Steering arm for a servo on a field robot. Kerb strikes reverse its load all day, and any play on the shaft grows.
- Datum: the top of the servo's boss, z up, on the output axis.
- Shaft: 25-tooth spline, 5.9 mm over the tips and 5.35 mm at the roots, up to z 4.7 mm, its tip chamfered 0.6 mm, with an M3 centre thread for a screw from above.
- The arm must not rub on the boss, which is 12 mm across.
- Steering links are held by M3 screws at 19.5 or 23.5 mm from the axis.
- Torque at stall 4.41 N m, either way.
- Fitted and removed at the bench with hexagon keys; light; outdoors. 5,000 a year.

Play is what ruins a splined arm, so this one clamps. A 0.8 mm slit runs right through the hub and ends in a 2.6 mm relief hole in the arm. Two M2 screws, one on each side of the shaft and entered from opposite sides, draw the halves together.

It is milled from 17-4PH stainless steel, aged to H1025, and passivated: safe outdoors, and 8.6 g in weight. The socket is broached 3 mm deep. At stall its teeth see 4,410 / 2.81 = 1,570 N. The slit leaves 23 loaded flanks, and the shaft's chamfer 2.8 mm of their length: 23 x 2.8 x 0.275 mm, about 89 MPa.

The hub is 14.4 mm across and 6 mm high. The shaft's tip stops 3.4 mm up inside it, which holds the hub 1.3 mm above the boss.

The arm is 7.2 mm wide and 3.5 mm thick. Bosses under the two link holes lengthen the M3 threads to 5.5 mm.

The arm's root is what calls for steel. At 7.3 mm from the axis the slit and a clamp screw's recess leave a section modulus of 21 mm³, even if both halves bend as one; stall at the outer link hole puts 188 N x 16.2 mm / 21 mm³ = 145 MPa on it. 6061-T6 would save some 6 g, but endures only about 97 MPa of reversing load, too little for kerb strikes all day. This steel endures over 400 MPa, which leaves room for the recess's corners and for halves that bend partly by themselves. The screws go in with thread locker, which also keeps stainless screws from seizing in the stainless arm.

The model, in CadQuery:

```python
"""Horn, of 17-4PH stainless steel aged to H1025. z = 0 is the hub's underside, 1.3 mm above the top of the servo's boss."""

from math import cos, pi, sin
import cadquery as cq

screw_d = 2
screw_hole = 2.2
spline_teeth, spline_d, spline_root_d, spline_land = 25, 5.9, 5.35, 0.15  # standard 25T servo spline
hub_d, hub_h, arm_w, arm_t, neck_r = 14.4, 6, 7.2, 3.5, 5
link_xs = (19.5, 23.5)
link_thread = 3
link_csk = 3.6
link_boss_d = 5.2
link_boss_z = 0.5
link_boss_r = 2
horn_cbore, horn_cbore_h, horn_hole, horn_chamfer = 7.2, 1.1, 3.1, 0.25
slit_w, relief_x, relief_d = 0.8, 9, 2.6
clamp_x, clamp_z, clamp_seat, clamp_from, clamp_to, clamp_h, clamp_r = 5.2, 2.4, 2.4, 2.6, 8.3, 4.8, 1
socket_h, socket_pilot, socket_pilot_h, socket_play = 3, 5.35, 3.4, 0.02


def level(z):
    return cq.Workplane("XY", origin=(0, 0, z))


def seat(d, depth, mouth):
    """A flat-bottomed bore with a chamfered mouth, down from z = 0."""
    profile = [(0, 0), (d / 2 + mouth, 0), (d / 2, -mouth), (d / 2, -depth), (0, -depth)]
    return cq.Workplane("XZ").polyline(profile).close().revolve(360, (0, 0, 0), (0, 1, 0))


def serration(play=0):
    """The corners of the spline's section."""
    tip, root, step = spline_d / 2 + play, spline_root_d / 2 + play, 2 * pi / spline_teeth
    land = spline_land / spline_d
    tooth = [(root, land - step / 2), (tip, -land), (tip, land), (root, step / 2 - land)]
    return [(r * cos(k * step + a), r * sin(k * step + a)) for k in range(spline_teeth) for r, a in tooth]


def horn_arm():
    base = level(hub_h - arm_t)
    arm = base.center(link_xs[1] / 2, 0).slot2D(link_xs[1] + arm_w, arm_w).extrude(arm_t)
    body = base.circle(hub_d / 2).extrude(arm_t).union(arm)
    return body.edges("|Z").edges("<X").fillet(neck_r)


def link_boss():
    height = hub_h - arm_t - link_boss_z
    first, second = [level(link_boss_z).center(x, 0).circle(link_boss_d / 2).extrude(height) for x in link_xs]
    return first.union(second).edges("|Z").edges("<X").fillet(link_boss_r)


def clamp_recess(side):
    """The recess for one clamp screw's head; the two screws enter from opposite sides."""
    return (
        cq.Workplane("XY")
        .box(clamp_to - clamp_from, hub_d / 2, clamp_h, centered=(True, True, False))
        .edges("|Z")
        .fillet(clamp_r)
        .translate((side * (clamp_from + clamp_to) / 2, -side * (clamp_seat + hub_d / 4), 0))
    )


horn = (
    horn_arm()
    .faces(">Z")
    .edges()
    .chamfer(horn_chamfer)
    .union(level(0).circle(hub_d / 2).extrude(hub_h - arm_t))
    .union(link_boss())
    .cut(seat(horn_cbore, horn_cbore_h, horn_chamfer).translate((0, 0, hub_h)))
)
horn = (
    horn.faces(">Z")
    .workplane(origin=(0, 0, 0))
    .pushPoints([(relief_x, 0)])
    .cskHole(relief_d, relief_d + 2 * horn_chamfer, 90)
    .pushPoints([(x, 0) for x in link_xs])
    .cskHole(link_thread, link_csk, 90)
)
horn = (
    horn.cut(level(0).circle(horn_hole / 2).extrude(hub_h))
    .cut(level(0).circle(socket_pilot / 2).extrude(socket_pilot_h))
    .cut(level(0).polyline(serration(socket_play)).close().extrude(socket_h))
)
for side in (1, -1):
    axis = cq.Workplane(cq.Plane(origin=(side * clamp_x, 0, clamp_z), xDir=(1, 0, 0), normal=(0, side, 0)))
    horn = (
        horn.cut(clamp_recess(side))
        .cut(axis.circle(screw_d / 2).extrude(hub_d / 2))
        .cut(axis.circle(screw_hole / 2).extrude(-hub_d / 2))
    )
slit_l = relief_x + hub_d
horn = horn.cut(level(0).center(relief_x - slit_l / 2, 0).rect(slit_l, slit_w).extrude(hub_h))

result = horn
```
